Warm rice in the hopper of a countertop sushi machine dries out and steams up its surroundings unless it is covered. The cover needed here lies loose on the hopper's brim, whose mouth is 184.6 mm wide and 152 from front to rear with walls 2.5 mm thick, and staff should see the rice level through it and lift it off with one hand. The machine's outer lid closes over it, leaving 15 mm above the brim in the middle and 6 mm along the front edge; condensate must run back into the hopper, it is washed daily, and 1,500 are made a year.

A loose cover needs only to stay centred and to shed its drips inwards. A rim 6 mm deep hangs inside the mouth with 0.5 mm of play all round, and does both: it locates the cover, and condensate that runs to the edge drips off it into the hopper. The flange is 2 mm thick and reaches 3.5 mm beyond the mouth, so it covers the wall and leaves an edge to catch with a nail.

The grip is an upright blade 50 mm wide and 9 high, set toward the front. With the flange it makes 11 mm, which leaves 4 mm under the middle of the outer lid, while the front edge stays at 2 mm.

Clarified PP shows the rice, stands hot washing and is safe with food. The piece is an open shell with 1.2 to 2 mm walls and no undercuts, so a plain two-part mould makes it.

The model, in build123d:

```python
"""Hopper lid. Of clarified PP. It lies on the brim, and its rim leads the condensate back.
It is drawn where it sits in the machine: the brim is at z = 314, x = 0 is the middle of the mouth, and y runs to the rear from 24 at the mouth's front edge."""

from math import radians, tan
from build123d import *

HINGE_Y = 185
HINGE_Z = 334
LID_OPEN = 112  # degrees to which the machine's outer lid opens; it stays open on a counter that leans 10 degrees
HOPPER_HALF = 92
HOPPER_Y0 = 24
HOPPER_Y1 = 176
HOPPER_TOP = 314
HOPPER_LID_FLANGE = 3.5
HANG_Z = 305
HANG_YS = (55, HINGE_Y - (HINGE_Z - HANG_Z) * tan(radians(LID_OPEN / 2)))  # y of the front and rear studs that carry the hopper; the rear ones also stop the open outer lid


def plan(z):
    return Plane.XY.offset(z)


def shape(plane, *corners):
    """A polygon on the plane; a corner is (u, v), or (u, v, radius) if it is rounded."""
    clockwise = sum(a[0] * b[1] - a[1] * b[0] for a, b in zip(corners, corners[1:] + corners[:1])) < 0
    with BuildSketch(plane) as sketch:
        Polygon(*[c[:2] for c in corners[::-1 if clockwise else 1]], align=None)
        for u, v, radius in (c for c in corners if len(c) > 2 and c[2]):
            fillet(sketch.vertices().sort_by_distance((u, v, 0))[0], radius)
    return sketch.sketch


def rect(plane, u0, u1, v0, v1, radius=0):
    radii = radius if isinstance(radius, (tuple, list)) else [radius] * 4
    return shape(plane, *[(*c, r) for c, r in zip([(u0, v0), (u1, v0), (u1, v1), (u0, v1)], radii)])


half, rim, over = HOPPER_HALF + 0.3, plan(HOPPER_TOP), HOPPER_LID_FLANGE
with BuildPart() as lid:
    extrude(rect(rim, -half - over, half + over, HOPPER_Y0 - over, HOPPER_Y1 + over, 3 + over), amount=2, taper=3)
    extrude(rect(rim, 0.5 - half, half - 0.5, HOPPER_Y0 + 0.5, HOPPER_Y1 - 0.5, 4), amount=-6, taper=3)
    extrude(rect(plan(HOPPER_TOP - 6), 2 - half, half - 2, HOPPER_Y0 + 2, HOPPER_Y1 - 2, 2.5), amount=6, taper=2, mode=Mode.SUBTRACT)
    extrude(rect(plan(HOPPER_TOP + 2), -25, 25, HANG_YS[0] + 10, HANG_YS[0] + 12, 0.8), amount=9, taper=1)  # finger grip

result = lid.part
```
